Backbone of a screwdriving head's lift, 200 a year. Datum: bench z = 0, head's middle w = 0; x runs rearward, the plate's back lies at x = -112.

- Behind: spacers with M5 screws at w = ±37, z = 538, 682, 721 and at w = 18, z = 538; 6 mm dowels at w = 0, z = 538, 700.
- In front, at x = -122: two 12 mm rails, 216 long, w = ±29, centred z = 620, M3 every 25 mm.
- Crown on z = 730: M5 at w = ±20, 4 mm dowels at ±10.
- Sill in front, z = 492 to 508: M5 at w = ±23, dowels at ±35.
- Brake below the sill: 38 mm round, reaching x = -119.
- Home switch: M3 at w = -36.75, z = 464.5, 483.5.
- Edges: within w = ±45. Cover M4 at z = 570, 645 both sides; camera arm M4 at z = 510, 523, +w side.

Bit push: 65 N, 93 mm in front.

Rails, screw bearings and spacers must all agree, so one milled plate holds them: 6061-T6, 10 mm thick, 90 mm wide, z = 492 to 730. The rails' seats are faced in one set-up. The rail at w = +29 lies against two 3 mm pins, which makes it the reference for the slide.

The push bends the plate with 65 x 93 = 6 N m. That is about 5 MPa, so stiffness and thread length set the thickness: 10 mm gives the M5 threads two diameters.

The home switch sits below the plate's edge, where the brake reaches 3 mm into the plate's own thickness. A full-width plate would hit it. A leg 17 mm wide and 33 mm long runs down beside it instead, with an 8.5 mm fillet at its root.

The sill's screws enter from behind, their heads sunk 5.5 mm. Cover and camera arm screw into the edges.

CAD program (CadQuery, mm):

```python
"""Z back plate."""

import cadquery as cq


def pm(half, middle=0):
    return (middle - half, middle + half)


def grid(us, vs):
    return [(u, v) for u in us for v in vs]


def row(middle, pitch, count):
    return [middle + pitch * (k - (count - 1) / 2) for k in range(count)]


PITCH = {3: 0.5, 4: 0.7, 5: 0.8, 6: 1.0, 8: 1.25}
CLEAR = {3: 3.4, 4: 4.5, 5: 5.5, 6: 6.6, 8: 9.0}
SINK = {3: 6.1, 4: 8.1, 5: 9.5, 6: 11.0}  # counterbores
COVER_TAP = 9  # thread under a cover screw
T = 1.5  # all covers
LEAD_IN = 0.5  # chamfer at the mouth of a bore that fits
DOWEL, SMALL_DOWEL, DATUM_PIN = (6, 20), (4, 16), (3, 8)  # ISO 2338
TIGHT = -0.02
RAIL12 = dict(w=12, h=8, waist=10, pitch=25, m=3, head=6, sink=4.5, top=13, gap=3, wide=27, long=34.7, steel=21.7, holes=(15, 20), deep=3.5)
Z_BUFFER = (15, 15)
SENSOR_SCREWS = grid(pm(9.5), [0])
Z_HALF = 45
BACK_X, BACK_Z = (-122, -112), (492, 730)
BACK_MID = sum(BACK_X) / 2
HOUSING_SCREWS_Z = (570, 645)
UPPER_TIES, LOWER_TIES = grid(pm(37), (682, 721)), grid(pm(37), [538])
Z_DOWELS, SPACER_SCREW = [(0, 700), (0, 538)], (18, 538)  # dowels that locate the upper and lower spacer; the lower spacer's own screw
CROWN_SCREWS = grid((BACK_MID, -96), pm(20))
CROWN_DOWELS = grid([BACK_MID], pm(10))
Z_RAILS = pm(29)
Z_RAIL_L = 216
Z_RAIL_Z = 620
Z_RAIL_PINS = grid([Z_RAILS[1] + (RAIL12["w"] + DATUM_PIN[0]) / 2], (550, 700))  # the far rail is pushed against them
SLIDE_Z = (623, 713)
Z_RANGE = (-100, 2)
SILL_TOP = SLIDE_Z[0] + Z_RANGE[0] - Z_BUFFER[1]
SILL_SCREWS, SILL_DOWELS = (grid(pm(w), [(BACK_Z[0] + SILL_TOP) / 2]) for w in (23, 35))
TOOL_HALF = 36
Z_SENSOR = (-TOOL_HALF - T / 2, 474)
SENSOR_LEG = (17, 33)  # under the back plate
CAMERA_ARM_SCREWS = grid([BACK_MID], (510, 523))


def moved(points, by):
    return [(u + by[0], v + by[1]) for u, v in points]


def tap(work, points, m, depth):
    """A blind thread at its major diameter, with the tap drill's run-out under it."""
    return (
        work.pushPoints(points).hole(m - PITCH[m], depth + 2 * PITCH[m])
        .pushPoints(points).hole(m, depth)
    )


def seat(work, points, d, depth=None):
    """A bore that fits, with its lead-in."""
    return work.pushPoints(points).cskHole(d, d + 2 * LEAD_IN, 90, depth)


def rail_holes(size, length, middle=0):
    return row(middle, size["pitch"], int((length - 12) // size["pitch"]) + 1)


def swapped(points):
    return [(v, u) for u, v in points]


Z_RAIL_SCREWS = grid(Z_RAILS, rail_holes(RAIL12, Z_RAIL_L, Z_RAIL_Z))

thick = BACK_X[1] - BACK_X[0]
leg_y = SENSOR_LEG[0] - Z_HALF
leg_z = BACK_Z[0] - SENSOR_LEG[1]

# faces to drill from
front = cq.Workplane("YZ", origin=(BACK_X[1], 0, 0))
back = cq.Workplane("ZY", origin=(BACK_X[0], 0, 0))
top = cq.Workplane("XY", origin=(0, 0, BACK_Z[1]))
left = cq.Workplane("XZ", origin=(0, -Z_HALF, 0))
right = cq.Workplane("ZX", origin=(0, Z_HALF, 0))

plate = (
    cq.Workplane("YZ", origin=(BACK_X[0], 0, 0))
    .polyline([
        (-Z_HALF, leg_z),
        (leg_y, leg_z),
        (leg_y, BACK_Z[0]),
        (Z_HALF, BACK_Z[0]),
        (Z_HALF, BACK_Z[1]),
        (-Z_HALF, BACK_Z[1]),
    ])
    .close()
    .extrude(thick)
    .edges(cq.selectors.NearestToPointSelector((BACK_MID, leg_y, BACK_Z[0])))
    .fillet(8.5)
)

plate = (
    plate.copyWorkplane(front)
    .pushPoints(Z_RAIL_SCREWS + moved(swapped(SENSOR_SCREWS), Z_SENSOR)).hole(3)
    .pushPoints(UPPER_TIES + LOWER_TIES + [SPACER_SCREW]).hole(5)
    .pushPoints(SILL_SCREWS).cboreHole(CLEAR[5], SINK[5], 5.5)
)
plate = seat(plate, Z_DOWELS, DOWEL[0] + TIGHT)
plate = seat(plate, SILL_DOWELS, SMALL_DOWEL[0] + TIGHT)
plate = seat(plate.copyWorkplane(top), CROWN_DOWELS, SMALL_DOWEL[0] + TIGHT, SMALL_DOWEL[1] / 2 + 2)
plate = seat(plate.copyWorkplane(back), swapped(Z_RAIL_PINS), DATUM_PIN[0] + TIGHT)

plate = tap(plate.copyWorkplane(top), CROWN_SCREWS[:2], 5, 13)
plate = tap(plate.copyWorkplane(right), swapped(CAMERA_ARM_SCREWS), 4, 10)
plate = tap(plate, grid(HOUSING_SCREWS_Z, [BACK_MID]), 4, COVER_TAP)
plate = tap(plate.copyWorkplane(left), grid([BACK_MID], HOUSING_SCREWS_Z), 4, COVER_TAP)

result = plate
```
